- Touches the ground before a helicopter's tail rotor does, when the machine comes down tail first.
- Datum: the tail shaft's crossing with the boom's axis; x forward, z up. The ground is at z = -350 when the machine stands level.
- The tail rotor's tips reach z = -217, in a plane 83 mm to the right.
- Front hold: an eye along x, 8.1 mm bore, from x = 245 to 255 at z = -28, with an M4 set screw from below.
- Rear hold: an upright 8.1 mm hole at x = -28, open from z = -20 upward, with a set screw at z = -10.
- A red marking sleeve, 8 mm bore and 186 mm long, slides on to a straight stretch near the rotor.
- About 1.7 kg of the machine rests on it at 3 g: 50 N upward.
- Make 200 a year.

Both holds take an 8 mm round, so a single bent rod spans them without joints. I use solid 6061-T6. A mechanic can straighten a slight bend in it, and replaces a rod that is kinked or cracked.

From the eye the rod runs level, slopes down to a short foot at z = -262, then rises steeply into the upright hole, ending 15 mm inside it. The foot's underside is at z = -266, 49 mm below the blade tips and 84 mm above level ground. All bends have a 16 mm radius at the centreline, so one die makes them, and all lie in one plane. They stretch the rod's outer skin by 25% (4 mm on 16 mm), and 6061 that is already hardened to T6 breaks at about 10%. So the rod must be bent annealed, then solution-treated and aged to T6.

The rising leg is 214 mm between its corners, which leaves a straight stretch for the 186 mm sleeve.

For strength I let the rear hold work alone, with 50 N at the foot's front end, 81 mm ahead of it. That gives 4.05 N m on 50 mm³, or 81 MPa. T6 yields at 240 MPa, three times that; a rod left annealed yields at about 55 MPa and would fold. With the front eye helping, it is less.

The model, in build123d:

```python
"""Tail guard, drawn in the helicopter's coordinates: x forward from the main mast, z up from the level ground.

The brief's datum lies at x = -1400, z = 350.
"""

import math
from build123d import *

GUARD_D, GUARD_R = 8, 16
GUARD = [(-1140, 322), (-1244, 322), (-1347, 88), (-1402, 88), (-1428, 300), (-1428, 345)]


def rounded(corners, close=True):
    """A wire of lines and arcs through corners (u, v) or (u, v, radius)."""
    points = [Vector(*c[:2]) for c in corners]
    arcs = []
    for k, (c, p) in enumerate(zip(corners, points)):
        if len(c) < 3 or not c[2] or (not close and k in (0, len(points) - 1)):
            arcs.append((p, None, p))
            continue
        a, b = (points[k - 1] - p).normalized(), (points[(k + 1) % len(points)] - p).normalized()
        half = math.acos(a.dot(b)) / 2
        leg = c[2] / math.tan(half)
        arcs.append((p + a * leg, p + (a + b).normalized() * (c[2] / math.sin(half) - c[2]), p + b * leg))
    edges = []
    for k, (start, middle, end) in enumerate(arcs):
        if middle is not None:
            edges.append(Edge.make_three_point_arc(start, middle, end))
        after = arcs[(k + 1) % len(arcs)][0]
        if (close or k < len(arcs) - 1) and (after - end).length > 1e-6:
            edges.append(Edge.make_line(end, after))
    return Wire(edges)


with BuildPart() as guard:
    path = Plane.XZ * rounded([(x, z, GUARD_R) for x, z in GUARD], False)
    with BuildSketch(Plane.YZ.offset(GUARD[0][0])):
        with Locations((0, GUARD[0][1])):
            Circle(GUARD_D / 2)
    sweep(path=path)

result = guard.part
```
